Twenty a year are needed of the piece that shields a quadcopter's four 56 mm propellers from side knocks, holds its battery and stands on the ground. Take the centre of its top face as datum, nose toward -y. The propellers turn about (±35, ±35), with their tips 0.8 to 2.1 mm below that face. The frame lies 11.5 mm above, with peg sockets at (±8.6, ±17.8), 2 mm deep and 2.8 mm wide at the narrowest. Its M2 screws come down on the axes at radius 18 and end 5.7 mm below the face. A 33 mm square board, turned 45°, floats in between, and three motor leads, up to 5 mm wide together, run in along each diagonal. Below hangs a 62 x 22 x 18 mm battery on a 10 x 1.5 mm strap, with the ground at -30. A USB plug of 12.35 x 6.5 mm comes up at y = -10.2. Wings bolt against faces at x = ±66, with M2 screws at (y, z) = (-3.5, -12.5) and (3, -19). The battery's two wires need tying down at the rear.

With posts above and legs below, this shape would need support whichever way up a filament printer built it. Powder-printed PA12 needs none, and it bends before it breaks.

Each ring has a 60 mm bore, which leaves 2 mm at the tips, and a section of 4.5 x 4 mm. Where a ring runs free, its outer wall slopes in underneath. Four posts set the 11.5 mm gap. Each is forked 5.4 mm wide and open at the top, so the guard comes away without unsoldering the motor leads.

The stack screws pull the inserts upward. A nut jammed below each insert locks the screw, but its flat face can be as narrow as 3.1 mm and so miss the plastic round the 3.6 mm knurl. The knurl therefore has to bear the whole pull. With the screws drawn to 0.03 N m that is about 75 N each, or 2.2 MPa over the knurl's 3 mm length, which PA12 bears easily.

The saddle holds the battery between four fingers 23 mm apart and against a front stop. The strap runs through an 11 x 2.2 mm tunnel. A rear rib and a small eyed anchor take the cable ties.

The part in CadQuery (millimetres):

```python
"""Guard. Four rings, their webs and bridges, four posts, a tie anchor, the battery saddle and two legs; origin in the centre of the top face."""

import math
import cadquery as cq

M2_CLEAR = 2.4
INSERT_D, INSERT_L = 3, 3  # heat-set insert at the size of its hole, without its 3.6 knurl
NUT_DRIVER_D = 6.2  # room for a 4 mm nut driver
LEAD_IN = 0.3
FIT = 0.2  # play between printed faces
BATTERY_W, BATTERY_L, BATTERY_H = 22, 62, 18
STRAP_W = 10
STRAP_T = 1.5
BATTERY_PLAY = 0.5
SADDLE_H = 9  # the strap passes under the tips of the stack screws
BOARD_HOLES = 25.5  # whoop pattern, turned 45 degrees
STACK_R = BOARD_HOLES / math.sqrt(2)
STACK_GAP = 11.5  # from the guard to the frame, set by the guard's posts
USB_Y = -10.2
MOTOR_XY = 35
PEG_H = 1.6
RING_BORE, RING_W, RING_T, RING_CHAMFER = 60, 4.5, 4, (2.6, 3.2)
RING_FREE = {1: (-25, 106), -1: (-25, 160)}  # rear and front rings: from and to, degrees from straight outward
RING_R = RING_BORE / 2 + RING_W
WEB_END, BRIDGE_BLEND = 42.5, 8
BRIDGE_X, BRIDGE_W = 64, 4.8
TAIL_BRIDGE_Y, TAIL_BRIDGE_W = 63, 4.5
LEAD_RIB_W = 5  # the battery lead is tied to it
ANCHOR_XY, ANCHOR_YAW = (-3.5, 43), 30  # the minus wire is tied to a small bridge on the rear web
ANCHOR_L, ANCHOR_H, ANCHOR_EYE = 6, 3, (3, 1.5)  # as wide as the wire; the eye passes a cable tie
WEB_HOLE_R, WEB_HOLE = 24, (4.6, 5.6, 2.2)
POST_R, POST_SPAN = 17.3, (-5, 8.5)  # inner face, and from and to across the arm
POST_FORK, POST_SILL = 5.4, 2.2  # the motor's leads pass through
POST_PEGS, POST_PEG_D = (17.2, 35.6), 2.4  # they locate the frame, and keep a knock off the screws
SADDLE_L, SADDLE_R, SADDLE_VENT = 43, 3, (16, 7, 2)  # the front vent passes a USB-C plug of 12.35 x 6.5
TUNNEL_W, TUNNEL_H, TUNNEL_FLOOR = STRAP_W + 1, 2.2, 1.4
STOP_W, STOP_ROOT, STOP_TIP, STOP_LAP = 8, 6, 2.4, 4  # the battery's front end lies against it
CRADLE_T, CRADLE_Y, CRADLE_L, CRADLE_DROP, CRADLE_LEAD = 2.2, 11.5, 7, 18, (0.8, 1.5)
SADDLE_W = BATTERY_W + 2 * (BATTERY_PLAY + CRADLE_T)
LEG_X, LEG_T, LEG_ROOT, LEG_GUSSET, LEG_FOOT_R = 63.5, 2.5, 1, 3, 2
LEG_TOP, LEG_FOOT = (-7, 11), (-8, 7)  # y from and to; the feet stand level with the strap
WING_SCREWS = [(-3.5, -12.5), (3, -19)]  # y and z from the guard's top
BATTERY_Z = 2 * STRAP_T
GUARD_Z = BATTERY_Z + BATTERY_H + SADDLE_H  # top face
ROTORS = {  # side, end, sense seen from above, angle of the first blade
    "front left": (1, -1, -1, -37), "rear left": (1, 1, 1, 55),
    "rear right": (-1, 1, -1, 163), "front right": (-1, -1, 1, 213)}
LEAD_D = 2.3
UP = (True, True, False)


def rounded_box(width, length, radius, height):
    return cq.Workplane().box(width, length, height, centered=UP).edges("|Z").fillet(radius)


rings = (2 * MOTOR_XY, 2 * MOTOR_XY, 2, 2)
rise = TAIL_BRIDGE_Y - MOTOR_XY
sweep_r = (MOTOR_XY**2 + rise**2 - RING_R**2) / (2 * (RING_R - rise))  # the tail bridge runs tangent into both rings
touch = sweep_r / (sweep_r + RING_R)
touch_x, touch_y = MOTOR_XY * touch, TAIL_BRIDGE_Y + sweep_r - (rise + sweep_r) * touch

web = cq.Workplane().rect(2 * WEB_END, 2 * WEB_END).extrude(-RING_T)
bridges = (
    cq.Workplane()
    .pushPoints([(BRIDGE_X - BRIDGE_W / 2, 0), (BRIDGE_W / 2 - BRIDGE_X, 0)])
    .rect(BRIDGE_W, 2 * MOTOR_XY)
    .extrude(-RING_T)
)
tail_bridge = (
    cq.Workplane()
    .moveTo(-touch_x, touch_y)
    .threePointArc((0, TAIL_BRIDGE_Y), (touch_x, touch_y))
    .lineTo(touch_x, TAIL_BRIDGE_Y - TAIL_BRIDGE_W)
    .lineTo(-touch_x, TAIL_BRIDGE_Y - TAIL_BRIDGE_W)
    .close()
    .extrude(-RING_T)
)
web_ends = (
    cq.Workplane()
    .polarArray(WEB_END, 0, 360, 4)
    .circle(math.hypot(MOTOR_XY, WEB_END - MOTOR_XY) - RING_R + 0.05)
    .extrude(-RING_T)
)
lead_rib = cq.Workplane(origin=(0, MOTOR_XY, -RING_T)).box(
    LEAD_RIB_W, rise - TAIL_BRIDGE_W / 2, RING_T, centered=(True, False, False)
)
guard = (
    cq.Workplane()
    .rarray(*rings)
    .circle(RING_R)
    .extrude(-RING_T)
    .union(web)
    .union(bridges)
    .union(tail_bridge)
    .cut(web_ends)
    .edges("|Z")
    .filter(lambda e: abs(abs(e.Center().x) - BRIDGE_X) < 0.01)
    .fillet(BRIDGE_BLEND)
    .cut(cq.Workplane().rarray(*rings).circle(RING_BORE / 2).extrude(-RING_T))
    .union(lead_rib)
)
web_hole = rounded_box(*WEB_HOLE, RING_T).translate((WEB_HOLE_R, 0, -RING_T))
for angle in (0, 90, 180, 270):
    guard = guard.cut(web_hole.rotate((0, 0, 0), (0, 0, 1), angle))

# where a ring runs free, its outer wall slopes in toward the underside
wide, high = RING_CHAMFER
for side, end, _, _ in ROTORS.values():
    start, finish = RING_FREE[end]
    out = cq.Vector(side * math.cos(math.radians(start)), end * math.sin(math.radians(start)), 0)
    centre = cq.Vector(side * MOTOR_XY, end * MOTOR_XY, 0)
    slope = (
        cq.Workplane(cq.Plane(centre, out, out.cross(cq.Vector(0, 0, 1))))
        .polyline([(RING_R - wide, -RING_T), (RING_R + wide / 8, -RING_T), (RING_R + wide / 8, high * 9 / 8 - RING_T)])
        .close()
        .revolve(finish - start, (0, 0, 0), (0, side * end, 0))
    )
    guard = guard.cut(slope)

# the stack screws clamp the frame onto four forked posts, so that the grommets carry the board alone
ring_room = cq.Workplane().rarray(*rings).circle(RING_BORE / 2 + FIT).extrude(STACK_GAP, both=True)
forks = (
    cq.Workplane(origin=(0, 0, POST_SILL))
    .polarArray(POST_R, 45, 360, 4)
    .box(2 * RING_W, POST_FORK, STACK_GAP, centered=UP)
)
posts = (
    cq.Workplane(cq.Plane((0, 0, 0), (1, 1, 0), (0, 0, 1)))
    .center(POST_R, POST_SPAN[0])
    .rect(RING_W, POST_SPAN[1] - POST_SPAN[0], centered=False)
    .extrude(STACK_GAP)
    .mirror("YZ", union=True)
    .mirror("XZ", union=True)
    .cut(ring_room)
    .cut(forks)
)
pegs = (
    cq.Workplane(origin=(0, 0, STACK_GAP))
    .rarray(*POST_PEGS, 2, 2)
    .circle(POST_PEG_D / 2)
    .extrude(PEG_H)
)
guard = guard.union(posts).union(pegs).faces(">Z").edges().chamfer(LEAD_IN)

# tie anchor of the minus wire
anchor = (
    cq.Workplane()
    .box(LEAD_D, ANCHOR_L, ANCHOR_H, centered=UP)
    .cut(cq.Workplane().box(LEAD_D, *ANCHOR_EYE, centered=UP))
    .rotate((0, 0, 0), (0, 0, 1), ANCHOR_YAW)
    .translate((*ANCHOR_XY, 0))
)
guard = guard.union(anchor)

# battery saddle with its strap tunnel, four cradle fingers and a front stop
saddle = (
    rounded_box(SADDLE_W, SADDLE_L, SADDLE_R, SADDLE_H - RING_T)
    .translate((0, 0, -SADDLE_H))
    .cut(ring_room)
)
inner = BATTERY_W / 2 + BATTERY_PLAY
cradle = (
    cq.Workplane("XZ", origin=(0, CRADLE_Y + CRADLE_L / 2, 0))
    .polyline([
        (inner, -SADDLE_H),
        (inner, CRADLE_LEAD[1] - CRADLE_DROP),
        (inner + CRADLE_LEAD[0], -CRADLE_DROP),
        (inner + CRADLE_T, -CRADLE_DROP),
        (inner + CRADLE_T, -SADDLE_H),
    ])
    .close()
    .extrude(CRADLE_L)
    .mirror("YZ", union=True)
    .mirror("XZ", union=True)
)
tunnel = cq.Workplane(origin=(0, 0, TUNNEL_FLOOR - SADDLE_H)).box(SADDLE_W, TUNNEL_W, TUNNEL_H, centered=UP)
tunnel_ends = (
    cq.Workplane(origin=(0, 0, -SADDLE_H))
    .pushPoints([(SADDLE_W / 2, 0), (-SADDLE_W / 2, 0)])
    .box(SADDLE_W - BATTERY_W, TUNNEL_W, TUNNEL_FLOOR, centered=UP)
)
face, foot = -BATTERY_L / 2, -SADDLE_H - STOP_LAP
stop = (
    cq.Workplane("YZ")
    .polyline([
        (face, -RING_T),
        (face - STOP_ROOT, -RING_T),
        (face - STOP_TIP, foot),
        (face - CRADLE_LEAD[0], foot),
        (face, foot + CRADLE_LEAD[0]),
    ])
    .close()
    .extrude(STOP_W / 2, both=True)
)
guard = guard.union(saddle).union(cradle).cut(tunnel).cut(tunnel_ends).union(stop)

leg = (
    cq.Workplane("YZ", origin=(LEG_X, 0, 0))
    .polyline([
        (LEG_TOP[0], -LEG_ROOT),
        (LEG_TOP[0], -GUARD_Z / 2),
        (LEG_FOOT[0], -GUARD_Z),
        (LEG_FOOT[1], -GUARD_Z),
        (LEG_TOP[1], -GUARD_Z / 2),
        (LEG_TOP[1], -LEG_ROOT),
    ])
    .close()
    .pushPoints(WING_SCREWS)
    .circle(M2_CLEAR / 2)
    .extrude(LEG_T)
    .faces("<Z")
    .edges("|X")
    .fillet(LEG_FOOT_R)
)
gusset = (
    cq.Workplane("XZ", origin=(0, LEG_TOP[1], 0))
    .polyline([
        (LEG_X - LEG_GUSSET, -LEG_ROOT),
        (LEG_X - LEG_GUSSET, -RING_T),
        (LEG_X, -RING_T - LEG_GUSSET),
        (LEG_X, -LEG_ROOT),
    ])
    .close()
    .extrude(LEG_TOP[1] - LEG_TOP[0])
)
guard = guard.union(leg.union(gusset).mirror("YZ", union=True))

# air for the board, and the way to its USB socket
for y in (USB_Y, -USB_Y):
    guard = guard.cut(rounded_box(*SADDLE_VENT, SADDLE_H).translate((0, y, -SADDLE_H)))

# inserts, and pockets in which the lock nuts are jammed against them from below
guard = (
    guard.copyWorkplane(cq.Workplane("XY"))
    .polarArray(STACK_R, 0, 360, 4)
    .cskHole(INSERT_D, INSERT_D + 2 * LEAD_IN, 90, INSERT_L)
)
pockets = (
    cq.Workplane(origin=(0, 0, -INSERT_L))
    .polarArray(STACK_R + NUT_DRIVER_D / 4, 0, 360, 4)
    .slot2D(NUT_DRIVER_D * 3 / 2, NUT_DRIVER_D)
    .extrude(-SADDLE_H)
)
guard = guard.cut(pockets)

result = guard
```
